A focus holder with a 25.00 mm bore slides up this post and clamps on it, carrying a microscope head of 5 kg whose centre is up to 150 mm to one side. The post hangs from a tongue 25 across with an M12 stud 16 long, which is locked into its top, and a stop disc with an equal stud is screwed into its lower end and taken off whenever the holder is changed; the holder needs at least 100 mm of straight length, and a person may lean on the post with 100 N. Holders must slide without scoring it, it is wiped with ethanol, and 1,000 are made a year.

The holder's bore fixes the diameter, and strength is not in question: 7.5 N m from the head and 12 N m from a person pushing sideways at the lower end give about 14 MPa in a 25 mm bar, less its M12 hole. That frees the choice of steel, so it is free-cutting 11SMnPb30, which turns and taps quickly.

The outside is ground and chromed to 24.94. The 0.06 mm of clearance lets the holder slide by hand yet leaves little for its clamp to take up, and chrome stands up to the clamp and to wiping.

At 120 mm long it gives the holder the 100 it needs and some room to set its height. Each end has an M12 thread 20 deep, so the 16 mm studs seat on their shoulders before they reach the bottom. Both ends are the same, and the post can be fitted either way up. Chamfers of 0.5 lead the holder on.

The part in OpenSCAD (millimetres):

```openscad
// Drop post.

$fn = 96;

EDGE = 0.5;
PITCH = 1.75;  // ISO 261 coarse thread, M12
CORE = 10.2;   // its tap drill
POST_D = 25;   // takes a focus holder with the trade's 25 bore
POST_L = 120;
POST_PLAY = 0.06;
POST_M = 12;
POST_THREAD = 20;
EPS = 0.01;

// Height of a twist drill's point.
function point(d) = d / 2 / tan(59);

// The room that a twist drill leaves, down from z = 0.
module drilled(d, depth) {
    rotate_extrude()
        polygon([
            [0, 0],
            [0, -depth - point(d)],
            [d / 2, -depth],
            [d / 2, 0]
        ]);
}

// A blind thread with its tap drill two pitches deeper.
module tapped(m, depth) {
    translate([0, 0, -depth])
        cylinder(d = m, h = depth + EPS);
    drilled(CORE, depth + 2 * PITCH);
}

// A round bar with chamfered ends, down from z = 0.
module bar(d, length) {
    r = d / 2;
    rotate_extrude()
        polygon([
            [0, -length],
            [r - EDGE, -length],
            [r, -length + EDGE],
            [r, -EDGE],
            [r - EDGE, 0],
            [0, 0]
        ]);
}

difference() {
    bar(POST_D - POST_PLAY, POST_L);
    tapped(POST_M, POST_THREAD);
    translate([0, 0, -POST_L])
        rotate([180, 0, 0])
            tapped(POST_M, POST_THREAD);
}
```
